- Upright pivot on which a machine's control panel swings below the end of its support arm.
- Datum: top face of the panel's bracket, on the pivot's axis; heights upward, mm.
- Bracket: a plate 16 thick, tapped M16. The pivot turns with it, locked by an M6 set screw that bears on its thread from the side, at -9.
- Friction washer: from 0 to 2.
- Arm: square tube from 2 to 62, with a 20.1 hole in both walls.
- Spring washer on top of the tube: 21 bore, 37 across, 0.5 thick. It must stay pressed, so that the panel turns by hand but stays where it is left.
- Load: an 8 kg panel hung 100 off the axis and a 100 N push on it, about 24 N m of bending.
- Swing 90 degrees; dust and some oil.
- 2,500 a year, one per machine.

The friction has to stay the same however hard the pivot is tightened. So it is a shoulder screw: the shank, 20 mm across, seats on the bracket and sets the height. It is 63.4 mm long, which leaves 1.4 mm above a tube of true height: 0.7 mm for the spring washer and 0.7 mm for shim rings under it. The spring washer alone presses arm and friction washer together. Structural tube of 60 mm may be 0.6 mm over or under, so a shank of 62.7 mm without shims would leave a gap of 0.1 to 1.3 mm: on a tall tube the head would clamp the 0.5 mm washer flat before the shank seats, and on a low one the washer could go slack. Over the longer shank's 0.8 to 2.0 mm, shims of 0.1 to 1.3 mm bring the gap back to 0.7 mm. The fitter measures each tube together with its friction washer and makes the height up to 62.7 mm with rings of 21 mm bore and 37 mm across, which come 0.1, 0.2, 0.5 and 1 mm thick.

The shank bears in both walls of the tube, almost 60 mm apart, so the panel's moment becomes a small pair of side forces. Below the shoulder a stem 15 mm long uses nearly the whole 16 mm plate: 4 mm of undercut, then 11 mm of M16 thread, 9.5 mm of it full. The undercut, 13 mm across, is the weakest place: 24 N m / 216 mm³ is about 110 MPa, which free-cutting steel carries.

The 36 mm head covers most of the spring washer. It is 19 mm tall with a 12 mm hexagon socket, 9 mm deep, so nothing stands out to catch a sleeve. Everything but the socket is turned from bar.

The part in CadQuery (millimetres):

```python
"""Arm pivot."""

from math import cos, pi
import cadquery as cq

PITCH = {3: 0.5, 4: 0.7, 5: 0.8, 6: 1, 8: 1.25, 10: 1.5, 12: 1.75, 16: 2}
ARM_TUBE = 60
FRICTION_T = 2
PIVOT_SHANK = ARM_TUBE + FRICTION_T + 1.4  # 0.7 for the spring washer, the rest for shim rings that make up for the tube's height
PIVOT_SOCKET = (PIVOT_SHANK + 10, PIVOT_SHANK + 19)


def thread_relief(d):
    """The radius and length of the undercut of a thread."""
    return round(d / 2 - 0.75 * PITCH[d], 1), 2 * PITCH[d]


def make_arm_pivot():
    """A shoulder screw; it presses the arm on its friction washer through a spring washer."""
    start, top, edge = -15, PIVOT_SOCKET[1], 1.5
    relief_r, relief_length = thread_relief(16)
    body = (
        cq.Workplane("XZ")
        .polyline([
            (0, start),
            (8 - edge, start),
            (8, start + edge),
            (8, -relief_length),
            (relief_r, -relief_length),
            (relief_r, 0),
            (10, 0),
            (10, PIVOT_SHANK),
            (18, PIVOT_SHANK),
            (18, top - edge),
            (18 - edge, top),
            (0, top),
        ])
        .close()
        .revolve(360, (0, 0, 0), (0, 1, 0))
    )
    head = cq.Workplane("XY", origin=(0, 0, top))
    socket = head.polygon(6, 12 / cos(pi / 6)).extrude(PIVOT_SOCKET[0] - top)
    bore = head.circle(12 / 2).extrude(-12)
    return body.cut(socket).cut(bore)


result = make_arm_pivot()
```
